- Carries a 25-tooth wheel and drives a 33-tooth one, while spinning freely on a turning arbor inside a micro servo.
- Datum: the bronze thrust pad under it, z up. The pad is 1.7 mm across.
- Arbor: 1.09 mm, hardened, and ground to suit each lot of hardened bores. A 1.7 mm collar limits the pinion at z 1.10, with a 0.15 fillet under it. The arbor's own end float gives the end play.
- The carried wheel fills z 0 to 0.40. Its bore will be cut to suit this part.
- Driven wheel: 33 teeth, module 0.3, 20°, shift -0.65, axis 6.0 mm away, from z 0.55 to 1.05.
- Stall torque 14.6 mN m, both ways; up to 9,430 rpm, greased.
- Play on the arbor shows at the servo's horn, so keep it near 0.01 mm.
- 2,000 a year.

The two wheels are only 0.15 mm apart, so a hob could not run out between them. The pinion is therefore separate from its wheel and is hobbed from end to end.

The centres give 7 teeth, with a shift of +0.65 to match the driven wheel and avoid undercut. Over the lowest 0.4 mm the teeth are turned down to 2.4 mm. These stubs are the spline for the carried wheel, and the full teeth above form its shoulder. They run from z 0.40 to 1.10 and cover the driven wheel's face.

The bore is 1.10 mm, sized before hardening. Its upper end is countersunk by 0.15 mm to clear the arbor's fillet. Only 0.32 mm of steel remains under the tooth roots, falling to 0.17 mm at the mouth of the countersink, and the teeth carry 14.6 / 1.05 = 14 N. That thin rim is the weak place, so nothing is pressed on. The steel is 16MnCr5, case-hardened, with both ends ground to length.

CAD program (CadQuery, mm):

```python
"""First pinion."""

import math
import cadquery as cq

UPPER_SEAM = 18.5
MESH_2 = (7, 33, 0.65, 20)
MODULE = 0.3
PINION_ADDENDUM = 0.78
BACKLASH = 0.006  # off each gear's teeth


def pinion_tip(mesh):
    return MODULE * (mesh[0] + 2 * (mesh[2] + PINION_ADDENDUM))


FIRST_WHEEL_B = 0.4
SECOND_WHEEL_B = 0.5
WHEEL_GAP = 0.15
FIRST_WHEEL_Z = UPPER_SEAM + WHEEL_GAP
SECOND_WHEEL_Z = FIRST_WHEEL_Z + FIRST_WHEEL_B + WHEEL_GAP
THIRD_WHEEL_Z = SECOND_WHEEL_Z + SECOND_WHEEL_B + WHEEL_GAP
LOWER_JOURNAL_D = 1.1
FILLET_R = 0.15  # at each axle's root
COLLAR_H = 0.1
FIRST_PINION_Z = (FIRST_WHEEL_Z, THIRD_WHEEL_Z - COLLAR_H)
FIRST_SEAT_D = 2.4
GEAR_CHAMFER = 0.1


def tooth_outline(teeth, shift, angle, tip_d):
    """Involute teeth, the first one on +x."""
    alpha, pitch = math.radians(angle), MODULE * teeth / 2
    base, root, tip = pitch * math.cos(alpha), pitch + MODULE * (shift - 1.25), tip_d / 2
    involute = lambda a: math.tan(a) - a
    thick = MODULE * (math.pi / 2 + 2 * shift * math.tan(alpha)) - BACKLASH
    half = lambda r: thick / (2 * pitch) + involute(alpha) - involute(math.acos(min(base / r, 1)))
    at = lambda r, a: (r * math.cos(a), r * math.sin(a))
    radii = [base + (tip - base) * (k / 4) ** 1.5 for k in range(5)]
    step = 2 * math.pi / teeth
    outline = cq.Workplane("XY").moveTo(*at(root, -half(base)))
    for k in range(teeth):
        mid = k * step
        outline = (
            outline.lineTo(*at(base, mid - half(base)))
            .spline([at(r, mid - half(r)) for r in radii[1:]], includeCurrent=True)
            .threePointArc(at(tip, mid), at(tip, mid + half(tip)))
            .spline([at(r, mid + half(r)) for r in radii[-2::-1]], includeCurrent=True)
            .lineTo(*at(root, mid + half(base)))
            .threePointArc(at(root, mid + step / 2), at(root, mid + step - half(base)))
        )
    return outline.close()


def stubbed_teeth(mesh, ends, shoulder, seat):
    """Below the shoulder the teeth are turned down to stubs, which carry the wheel."""
    teeth = tooth_outline(mesh[0], *mesh[2:], pinion_tip(mesh)).extrude(ends[1] - ends[0])
    r, high = seat / 2, shoulder - ends[0]
    turned = (
        cq.Workplane("XZ")
        .polyline([(r - GEAR_CHAMFER / 2, 0), (seat, 0), (seat, high), (r, high), (r, GEAR_CHAMFER)])
        .close()
        .revolve(360, (0, 0, 0), (0, 1, 0))
    )
    return teeth.cut(turned)


mesh = MESH_2
ends = FIRST_PINION_Z
shoulder = FIRST_WHEEL_Z + FIRST_WHEEL_B
seat = FIRST_SEAT_D
bore = LOWER_JOURNAL_D

result = (
    stubbed_teeth(mesh, ends, shoulder, seat)
    .faces(">Z")
    .workplane(origin=(0, 0, 0))
    .cskHole(bore, bore + 2 * FILLET_R, 90)
)
```
